Upper shell of a bench centrifuge: rotor bowl, sloping control face, rear wall. Millimetres from the rotor axis; y rearward, z above the bench.

- Base: seam z 16; pillars to z 44.8 at (±46, −24.5), (±42, 26.5), 2.9 screws.
- Rotors sweep radius 51, down to z 61.
- Motor hangs from three 5.8-bore rubber sleeves, radius 24, first in front, z 43.5.
- Motor cover: radius 30 at z 58.5; spigot radius 13.5.
- Lid: rim radius 65–67, z 62.5; 3 mm hinge pin at y 71.5, z 63; ears 4 wide at x ±17.65, ±26.35; stops at 105°, heels at y 66.2; 25 N at its edge.
- Latch: 13.6 wide, y −62.8, moves 2.2 inward.
- Interlock pin: 3 mm, (−35.6, −49); switch board beneath.
- Control board: screws 56 × 27.5 apart; film 64 × 39.5.
- Rear: rocker 19.8 × 12.9; bush 12.7, flats 11.5.
- Spills, wiping. 20,000 yearly.

One shell has to carry the lid, the hanging motor and the controls, and keep spills on top. I mould it in ABS V0, because so many openings and bosses come free from one tool at 20,000 a year. Walls are about 2.2 mm. The leaning ones are 2.5 measured level, which is 1.9 through the control face.

The bowl's floor falls from z 58.5 at the motor cover to z 57, so liquid runs away from the shaft. A lip stands 3.5 mm above the lid's ledge, inside the rim. The interlock pin's hole opens on a 2 mm sill, above what runs along that ledge. The latch's notch cuts through the ledge and is open below, though, so what reaches it drips past the latch into the base, which must have a drain.

Four lugs stand in turn with the lid's ears, and two pads stop its heels. Only the outer right lug grips the hinge pin.

The control openings have lower sides that fall straight, and the board's seats rise straight to the wall, so the core draws despite the 50° slope. Slides form the rear openings and hinge holes. The board's four pilot holes are drilled.

CAD program (build123d, mm):

```python
"""Housing."""

from functools import cache
from math import atan2, cos, radians, sin, tan
from build123d import *

wall = 2.2
flank = 2.5
draft = 1
play = 0.2
z_seam = 16
z_skirt = 17.8
z_shoulder, z_collar, z_deck, z_ledge, z_lip = 53.5, 56.5, 58.5, 62.5, 66
z_dish, dish_r = 57, 40  # the bowl's floor falls away from the motor cover, under the tubes' tips
z_boss = z_dish - wall - 10  # where the bosses under the bowl end
plan_foot = [(34.5, -101, 2), (37.5, -89, 2), (80, -11, 0), (39, 66, 4), (38, 78, 4)]
plan_top = [(34.5, -71, 2), (36, -64, 10), (73.5, 0, 0), (38, 63, 4), (37, 77.2, 4)]
bowl_r, lip_r, collar_r, relief_angle = 58.3, 63.6, 66.3, 47
panel_slope = atan2(z_shoulder - z_skirt, plan_top[0][1] - plan_foot[0][1])
panel = Plane((0, plan_foot[0][1], z_skirt), (1, 0, 0), (0, -sin(panel_slope), cos(panel_slope)))
overlay_size, overlay_at, overlay_r, film = (64, 39.5), (0, 25.7), 3.5, 0.15
display_size, display_at = (30, 14, 7.2), (0, 31.8)
lamp_at = (22.3, 33)
lamp_d = 3
key_at = (22.3, 24.3)
key_hole = 9.6  # the film flexes over this opening
board_depth = film + display_size[2]
control_holes = [(x, y) for x in (-28, 28) for y in (11.5, 39)]
rear = Plane((0, plan_foot[4][1], z_skirt), (-1, 0, 0), (0, z_shoulder - z_skirt, plan_foot[4][1] - plan_top[4][1]))
rocker_at = (-17, 25.5)
rocker_hole = (19.8, 12.9)
bush_at = (18, 25.5)
bush_d = 12.7
bush_flats = 11.5
hinge_y, z_hinge, hinge_d, lid_swing = 71.5, 63, 3, 105
lug_x, lug_t, ear_t, ear_step, ear_hole, ear_r, heel, heel_flat = 22, 4, 4, 4.35, 3.25, 4, 8, 2.5
outer_lug_x, lug_r, knurl_d = lug_x + 2 * ear_step, 5, 3.3
stop_y = hinge_y + (heel - heel_flat) * cos(radians(lid_swing)) - ear_r * sin(radians(lid_swing))
pin_d = 3
pin_r = 60.6
pin_turn = -36
z_sill = z_ledge + 2
interlock = Rot(0, 0, pin_turn) * Pos(0, -pin_r)
switch_holes = [(-9, 19), (9, 19)]
latch_y = -62.8
notch_w = 16.6
head_t = 2
latch_travel = 2.2
mount_r = 24
z_motor = 51
post_drop = 7.5
z_post = z_motor - post_drop
cover_r = 30
spigot_r = 13.5
partition_y = 26.5
pillars = [(-46, -24.5), (46, -24.5), (-42, partition_y), (42, partition_y)]
boss_d = 5.8
pilot = 2.3
small_boss_d = 4.6
small_pilot = 1.75
small_depth = 5.5
ON_BASE = (Align.CENTER, Align.CENTER, Align.MIN)
flip = Rot(180, 0, 0)
on_control = panel.location * Pos(0, 0, -board_depth)
mounts = list(PolarLocations(mount_r, 3, start_angle=-90))


def outline(*points):
    """A polygon; a third number rounds that corner."""
    with BuildSketch() as sketch:
        Polygon(*[p[:2] for p in points], align=None)
        for x, y, radius in (p for p in points if len(p) > 2 and p[2]):
            fillet(sketch.vertices().sort_by_distance((x, y, 0))[0], radius)
    return sketch.sketch


def turned(*points):
    """A solid of revolution about z from (radius, height) points."""
    with BuildPart() as part:
        with BuildSketch(Plane.XZ):
            add(outline(*points))
        revolve(axis=Axis.Z)
    return part.part


def boss(d, height, hole=0, depth=0):
    """A drafted boss that ends at z = 0 and has its root toward -z, with a blind hole."""
    bore = [(0, -depth), (hole / 2 - depth * tan(radians(draft / 2)), -depth), (hole / 2, 0)] if hole else [(0, 0)]
    return turned(*bore, (d / 2, 0), (d / 2 + height * tan(radians(draft * 0.6)), -height), (0, -height))


def plan(z, inset=0):
    """The body's outline at the height z."""
    t = max(z - z_skirt, 0) / (z_shoulder - z_skirt)
    rows = [[a + (b - a) * t for a, b in zip(p, q)] for p, q in zip(plan_foot, plan_top)]
    nose, root, widest, tail, back = [(x, y) for x, y, _ in rows]
    with BuildSketch() as sketch:
        with BuildLine():
            Polyline((0, nose[1]), nose, root)
            ThreePointArc(root, widest, tail)
            Polyline(tail, back, (0, back[1]))
            mirror(about=Plane.YZ)
        make_face()
        if inset:
            offset(amount=-inset, kind=Kind.INTERSECTION)
        for k, way in ((0, -1), (1, 1), (3, 1), (4, -1)):
            x, y, radius = rows[k]
            corners = sketch.vertices().sort_by(lambda v: abs(abs(v.X) - x + inset) + abs(v.Y - y - (inset if y < 0 else -inset)))
            fillet(corners[:2], max(radius + way * inset, 0.6))
    return sketch.sketch


def body(*levels):
    """The plan lofted through (height, inset) levels."""
    with BuildPart() as part:
        for z, inset in levels:
            with BuildSketch(Plane.XY.offset(z)):
                add(plan(z, inset))
        loft(ruled=True)
    return part.part


def hinge_pads(inset=0):
    """The pads that stop the open dome, or with an inset the room in them"""
    inner, outer = lug_x - ear_step - ear_t / 2, outer_lug_x + lug_t / 2 - 0.3
    with BuildPart() as pads:
        with BuildSketch(Plane.XY.offset(z_hinge - ear_r - 1 - inset)), Locations((0, stop_y - 6 - inset / 2)), GridLocations(inner + outer, 1, 2, 1):
            Rectangle(outer - inner - 2 * inset, 12 - inset)
        extrude(amount=-5.5, taper=-draft)
    return pads.part


@cache
def housing_room():
    under_deck, under_dish, under_ledge = z_deck - wall, z_dish - wall, z_ledge - 2
    with BuildPart() as room:
        add(body((z_seam - 1, wall / 2), (z_skirt, wall / 2 + 0.05)))
        add(body((z_skirt, flank), (z_shoulder - wall, flank)))
        add(turned((0, z_boss), (0, under_deck), (cover_r + 1, under_deck), (dish_r, under_dish), (bowl_r - 1.6, under_dish, 8.5), (bowl_r + 1.7, z_lip - 2.4), (lip_r - wall, z_lip - 2.4),
                   (lip_r - 1.9, under_ledge), (collar_r - 2.6, under_ledge, 0.6), (collar_r - 0.8, z_shoulder - wall - 0.5), (collar_r - 0.8, z_boss)))
        add(hinge_pads(wall))
        with Locations(*[Pos(x, y) for x, y in pillars], *[interlock * Pos(x, y) for x, y in switch_holes]):
            add(Pos(0, 0, z_boss) * flip * boss(boss_d, 16, pilot, under_dish - z_boss), mode=Mode.SUBTRACT)
        with Locations(*mounts):
            add(Pos(0, 0, z_post) * flip * boss(boss_d, 16, pilot, under_deck - z_post), mode=Mode.SUBTRACT)
        # Seats for the control board: they rise straight to the wall, so that the core draws
        climb = (board_depth - 1) * tan(panel_slope)
        for x, y in control_holes:
            with BuildSketch(panel.offset(-board_depth)), Locations((x, y)):
                RectangleRounded(small_boss_d, small_boss_d, 1.5)
            with BuildSketch(panel.offset(-1)), Locations((x, y + climb / 2)):
                RectangleRounded(small_boss_d + 0.3, small_boss_d + climb + 0.3, 1.5)
            loft(mode=Mode.SUBTRACT)
    return room.part


def lug_holes():  # the shank slips through all four lugs; only the knurl bites, in the outer right one
    slip, step = hinge_d / 2 + 0.05, outer_lug_x - lug_x
    return [Pos(side * (lug_x - lug_t / 2 - play), hinge_y, z_hinge) * Rot(0, 90 * side, 0) * turned((0, 0), (slip, 0), (slip, step), (d / 2, step), (d / 2, 80), (0, 80))
            for side, d in ((-1, ear_hole), (1, knurl_d - 0.05))]


@cache
def rim_notches():
    """The room in the rim for the latch, and for the interlock pin over a sill that keeps the ledge's drips out of its hole."""
    with BuildPart() as notches:
        with BuildSketch(Plane.XY.offset(z_collar - 6)), Locations((0, latch_y)):
            Rectangle(notch_w - play, head_t + 2 * latch_travel - 0.3)
        extrude(amount=17, taper=-draft * 0.6)
        with BuildSketch(Plane.XY.offset(z_collar)), Locations((0, latch_y - 5)):
            Rectangle(notch_w + 0.6, 6)
        extrude(amount=10, taper=-draft)
        with BuildSketch(Plane(interlock).offset(z_sill)):
            Rectangle(pin_d + 2.4, 12)
        extrude(amount=5, taper=-draft)
    return notches.part


@cache
def core_openings():
    """Display, lamp and key, whose lower sides fall straight behind the face so that the core draws, and the interlock pin's hole."""
    fall = board_depth * tan(panel_slope + radians(draft))
    with BuildPart() as openings:
        for (x, y), width, height, radius in ((display_at, display_size[0] + 1, display_size[1] + 1, 0.5), *[(at, d, d, d / 2 - 0.1) for at, d in ((lamp_at, lamp_d + 2 * play), (key_at, key_hole))]):
            for depth, longer, wider in ((0, 0, 0), (board_depth, fall, 0.4)):
                with BuildSketch(panel.offset(-depth)), Locations((x, y - longer / 2)):
                    RectangleRounded(width + wider, height + longer, radius + wider / 2)
            loft(ruled=True)
        add(interlock * Pos(0, 0, z_sill) * boss(pin_d + 1, 10))
    return openings.part


def rear_openings():  # rocker switch, and a cord bush that its flats keep from turning
    with BuildPart() as openings:
        with BuildSketch(rear.offset(-flank - 0.1)):
            with Locations(bush_at):
                Circle(bush_d / 2 + 0.1)
                Rectangle(2 * bush_d, bush_flats + play, mode=Mode.INTERSECT)
            with Locations(rocker_at):
                Rectangle(*rocker_hole)
        extrude(amount=30)
    return openings.part


@cache
def moulded_housing():
    with BuildPart() as housing:
        add(body((z_seam, 0), (z_skirt, 0.05), (z_shoulder, 0)))
        fillet(housing.edges().group_by(Axis.Z)[-1], 1.8)
        # Bowl, the lip inside the dome, the ledge under it, and the cove
        add(turned((0, z_boss), (0, z_deck), (cover_r + 1, z_deck, 10), (dish_r, z_dish, 30), (bowl_r - 3, z_dish, 7), (bowl_r, z_lip, 1.2),
                   (lip_r - 0.4, z_lip, 1), (lip_r + play, z_ledge), (collar_r, z_ledge), (collar_r + 1.3, z_shoulder), (collar_r + 1.3, z_boss)))
        fillet(housing.edges().filter_by(GeomType.CIRCLE).filter_by(lambda e: abs(e.radius - collar_r - 1.3) < 0.01).group_by(Axis.Z)[-1], 2.8)
        # Finger relief under the front of the dome
        with BuildSketch(Plane.XZ.rotated((0, 0, -90 - relief_angle))):
            Polygon((collar_r - 1.3, z_ledge + play), (collar_r + 1, z_collar), (collar_r + 1, z_ledge + play), align=None)
        revolve(axis=Axis.Z, revolution_arc=2 * relief_angle, mode=Mode.SUBTRACT)
        # Four hinge lugs
        with BuildPart():
            with BuildSketch(Plane.XY.offset(z_shoulder - 1)), Locations(*[(side * x, hinge_y - 0.6) for side in (-1, 1) for x in (lug_x, outer_lug_x)]):
                Rectangle(lug_t + 0.3, 2 * lug_r + 1.4)
            lugs = extrude(amount=z_hinge + lug_r + 1 - z_shoulder, taper=draft * 0.7)
            fillet(lugs.edges().filter_by(Axis.X).group_by(Axis.Z)[-1], lug_r)
        add(hinge_pads())
        add(housing_room(), mode=Mode.SUBTRACT)
        add([*lug_holes(), rim_notches(), core_openings(), rear_openings()], mode=Mode.SUBTRACT)
        # Opening for the motor cover's spigot
        with Locations((0, 0, z_deck)):
            Cylinder(spigot_r + play / 2, 3 * wall, mode=Mode.SUBTRACT)
        # The overlay's recess
        with BuildSketch(panel), Locations(overlay_at):
            RectangleRounded(overlay_size[0] + 2 * play, overlay_size[1] + 2 * play, overlay_r + play)
        extrude(amount=-film, mode=Mode.SUBTRACT)
    return housing.part


with BuildPart() as housing:
    add(moulded_housing())
    with Locations(*[on_control * Pos(x, y) for x, y in control_holes]):  # drilled
        Cylinder(small_pilot / 2, small_depth, align=ON_BASE, mode=Mode.SUBTRACT)

result = housing.part
```
